- Four of these hold a hanging gear motor above a drive plate, each through a rubber mount on its top.
- Datum: the drive plate's upper face.
- Foot: a 6.6 mm hole; an M6 screw comes up from below and stands 10.5 mm out of the plate.
- Top: the rubber mount's flat face, 20 mm across, must sit 82.5 mm above the datum. Its M6 stud points down and is 18 mm long.
- The posts stand on a 56 mm square. In its middle hangs the motor, 45 mm across, through a 50 mm hole in the plate.
- Sideways belt pull on the motor: about 130 N, shared by the four.
- Dry, inside a closed head. 1,200 a year.

The post is a round spacer with a thread at each end, so it is faced, chamfered and tapped from 6061-T6 bright bar on the lathe. The bar's own surface stays as it is.

The belt's pull fixes the diameter. Each post takes about 32 N at its top, 82.5 mm up. At 14 mm across it bends 0.05 mm, little beside the rubber's own give. A 10 mm post would bend almost four times as far and leave only 2 mm of wall round the M6 threads. On its corner of the square, a 14 mm post stays 10 mm clear of the motor.

The lower thread is 14 mm deep for 10.5 mm of screw. The upper one is 20 mm deep, so the 18 mm stud can't touch its end before the mount sits down. All four posts need the same 82.5 mm length, or the motor would lean; both ends are therefore faced.

The model, in FreeCAD:

```python
"""Motor post."""

import math
import FreeCAD as App
import Part
from FreeCAD import Vector

SHEET = 1.5
DECK_T = 8
DECK = SHEET + DECK_T
MOTOR_FACE = 107
MOTOR_POST_D = 14
DAMPER_H = 15
MOTOR_POST_L = MOTOR_FACE - DAMPER_H - DECK
COARSE = {3: 0.5, 4: 0.7, 5: 0.8, 6: 1, 8: 1.25, 10: 1.5}
UP = Vector(0, 0, 1)
DOWN = Vector(0, 0, -1)


def tan(degrees):
    return math.tan(math.radians(degrees))


def tapped(at, along, m, depth):
    """A coarse thread of that depth, drilled three pitches deeper."""
    r = round(m - COARSE[m] + 0.01, 1) / 2
    drilled = depth + 3 * COARSE[m]
    thread = Part.makeCylinder(m / 2, depth, at, along)
    bore = Part.makeCylinder(r, drilled, at, along)
    tip = Part.makeCone(r, 0, r / tan(59), at + along * drilled, along)
    return thread.multiFuse([bore, tip]).removeSplitter()


DAMPER_STUD = 18


def motor_post_holes():
    return [tapped(Vector(0, 0, 0), UP, 6, 14), tapped(Vector(0, 0, MOTOR_POST_L), DOWN, 6, DAMPER_STUD + 2)]


post = Part.makeCylinder(MOTOR_POST_D / 2, MOTOR_POST_L)
post = post.makeChamfer(0.4, [e for e in post.Edges if isinstance(e.Curve, Part.Circle)])
for hole in motor_post_holes():
    post = post.cut(hole)

result = post.removeSplitter()
Part.show(result)
```
